This part is the floor that a drone's battery stands on. The pack weighs 6.2 kg, measures 173 x 116 mm, and is lowered from above through a frame that hides the floor from view. From the middle of the pack's underside, two hangers come down with their inner faces 88 mm to either side; their feet turn outward on that level, with 4.5 mm holes at 98 mm to the side and 28 mm fore and aft. The hangers hold the pack sideways, but nothing yet holds its foot fore and aft. A 25 mm strap passes underneath. In a hard landing the pack weighs three times as much, 182 N. It gets splashed and dusty, and 300 are made a year.

The floor must span 196 mm between screws and also catch the pack's front and back. A single 1.5 mm sheet of 5052-H32, laser-cut and bent, does that without a tool of its own.

The floor is 212 x 108 mm and lies under the hangers' feet. If the pack spread its 182 N evenly, the flat part beside the lips would see 4.5 N m on 108 x 1.5 mm, about 111 MPa. That is below the 160 MPa that the H32 temper bears at least before it yields, and a stiff pack that bears near its ends loads it less. Annealed 5052 yields at about 90 MPa and won't do.

In the middle 60 mm the sheet turns up into a lip at front and back, 1.5 mm clear of the pack. The lips rise 14 mm and then lean out by 30° for another 11 mm. That lead-in lets the pack find its place unseen. The inside bend radius equals the sheet thickness.

The model, in CadQuery:

```python
"""Battery tray."""

import math
import cadquery as cq

CLEAR = {3: 3.4, 4: 4.5, 5: 5.5}  # clearance holes
BATTERY = (173, 116, 237)
TRAY_T = 1.5
TRAY_END = 106
TRAY_LIP = (60, 14)
TRAY_PLAY = 1.5
TRAY_SCREW_X = 98
TRAY_SCREW_Y = 28
TRAY_FLARE = (11, 30)  # length and angle of the lips' lead-in


def cos(degrees):
    return math.cos(math.radians(degrees))


def sin(degrees):
    return math.sin(math.radians(degrees))


def inset(points, by):
    """An open run of points, moved to its right-hand side."""
    normals = [cq.Vector(b[1] - a[1], a[0] - b[0]).normalized() for a, b in zip(points, points[1:])]
    shifts = [(a + b) * (by / (1 + a.dot(b))) for a, b in zip(normals[:1] + normals, normals + normals[-1:])]
    return [(p[0] + s.x, p[1] + s.y) for p, s in zip(points, shifts)]


TRAY_X = BATTERY[0] / 2 + TRAY_PLAY
BAY = (2 * TRAY_X, BATTERY[1] + 2 * TRAY_PLAY)


def bent(line, t, width, radius=1):
    """A sheet whose middle follows the line in YZ, bent to an inside radius of so many thicknesses."""
    right, left = inset(line, t / 2), inset(line, -t / 2)
    sheet = (
        cq.Workplane("YZ", origin=(-width / 2, 0, 0))
        .polyline(right + left[::-1])
        .close()
        .extrude(width)
    )
    for k in range(1, len(line) - 1):
        before, here, after = (cq.Vector(*p) for p in line[k - 1 : k + 2])
        turns_left = (here - before).cross(after - here).z > 0
        for corner, outside in ((right[k], turns_left), (left[k], not turns_left)):
            bend = cq.selectors.NearestToPointSelector((0, *corner))
            sheet = sheet.edges(bend).fillet((radius + outside) * t)
    return sheet


TRAY_SIDE = [((BAY[1] + TRAY_T) / 2 + out, z) for out, z in
             ((0, -TRAY_T / 2), (0, TRAY_LIP[1]), (TRAY_FLARE[0] * sin(TRAY_FLARE[1]), TRAY_LIP[1] + TRAY_FLARE[0] * cos(TRAY_FLARE[1])))]
TRAY_LINE = [*[(-y, z) for y, z in TRAY_SIDE[::-1]], *TRAY_SIDE]
TRAY_FLOOR = (2 * TRAY_END, BATTERY[1] - 8)

floor = (
    cq.Workplane("XY")
    .rect(*TRAY_FLOOR)
    .extrude(-TRAY_T)
    .edges("|Z")
    .fillet(8)
    .faces(">Z")
    .workplane(origin=(0, 0, 0))
    .rarray(2 * TRAY_SCREW_X, 2 * TRAY_SCREW_Y, 2, 2)
    .hole(CLEAR[4])
)

tray = bent(TRAY_LINE, TRAY_T, TRAY_LIP[0]).union(floor)

result = tray
```
